A small geared motor rides on a sliding blade and pulls itself along a swivelling table. I need the toothed part on the table.

The pinion is brass, module 1 with 17 teeth, 20 degree pressure angle and a 5 mm face that starts 0.5 mm above the table. It travels 147.5 mm, from 64.5 mm behind the table's swivel axis to 83 mm ahead of it. Its axis runs 25.5 mm from the slide's centreline. The slide's carriage, 17 mm wide, passes on the inner side, and the blade passes 8 mm above the table, with the motor's screw heads hanging 2 mm below it.

The table is 8 mm aluminium and can be drilled from below, except within 30 mm of the swivel axis along the slide, where a sheet guide covers it. The drive pushes with up to 4.9 N, back and forth all day, without grease because plates pass above. The pinion's teeth are cut 0.1 mm thin; play should be about 0.2 mm in all. We build 150 machines a year.

The pitch line lies 25.5 - 8.5 = 17 mm from the slide's centreline, and the carriage takes the first 8.5 mm. I put 7 mm of bar behind the pitch line, which leaves 1.5 mm beside the carriage.

With 1 mm of tooth above the line, the section is 8 x 5 mm. At 5 mm high it stays 3 mm under the blade and 1 mm under the motor's screw heads, and meets 4.5 mm of the pinion's face.

The length is 157 mm: the 147.5 mm of travel and nearly 5 mm at each end, so the teeth are fully in mesh at both stops.

It is stainless 303 flat bar, sawn and then toothed, with the tooth gaps widened by 0.1 mm for the other half of the play. Steel suits a dry mesh with brass, and 303 cuts cleanly.

Three M2 threads take screws from under the table. They lie 4.1 mm behind the pitch line, midway between tooth roots and back.

The model, in CadQuery:

```python
"""Rack.

The origin is at mid-length on the pitch line, 17 mm from the slide's centreline,
with z = 0 on the table; the teeth point to +Y, away from the slide.
MOTOR_X (the pinion's axis at its rear stop), RACK_X and RACK_SCREWS count
along the slide from the table's swivel axis.
"""

from math import pi, radians, tan
import cadquery as cq

MOTOR_X = -64.5
MODULE = 1
BACKLASH = 0.1
GEAR_W = 5
RACK_L = 157
RACK_W = 8
RACK_TEETH = 50
RACK_SCREWS = (-58, 60, 76)
RACK_X, RACK_HOLE_Y = MOTOR_X + 23.5 * pi * MODULE, -4.1

gap, slope = pi * MODULE / 4 + BACKLASH / 2, tan(radians(20)) * MODULE
profile = (
    cq.Sketch()
    .push([(0, MODULE - RACK_W / 2)])
    .rect(RACK_L, RACK_W)
    .reset()
    .rarray(pi * MODULE, 1, RACK_TEETH, 1)
    .polygon(
        [
            (1.25 * slope - gap, -1.25 * MODULE),
            (gap - 1.25 * slope, -1.25 * MODULE),
            (gap + slope, MODULE),
            (-gap - slope, MODULE),
            (1.25 * slope - gap, -1.25 * MODULE),
        ],
        mode="s",
    )
    .reset()
)

rack = (
    cq.Workplane("XY")
    .placeSketch(profile)
    .extrude(GEAR_W)
    .faces(">Z")
    .workplane(origin=(0, 0, GEAR_W))
    .pushPoints([(x - RACK_X, RACK_HOLE_Y) for x in RACK_SCREWS])
    .hole(2)  # tapped M2
)

result = rack
```
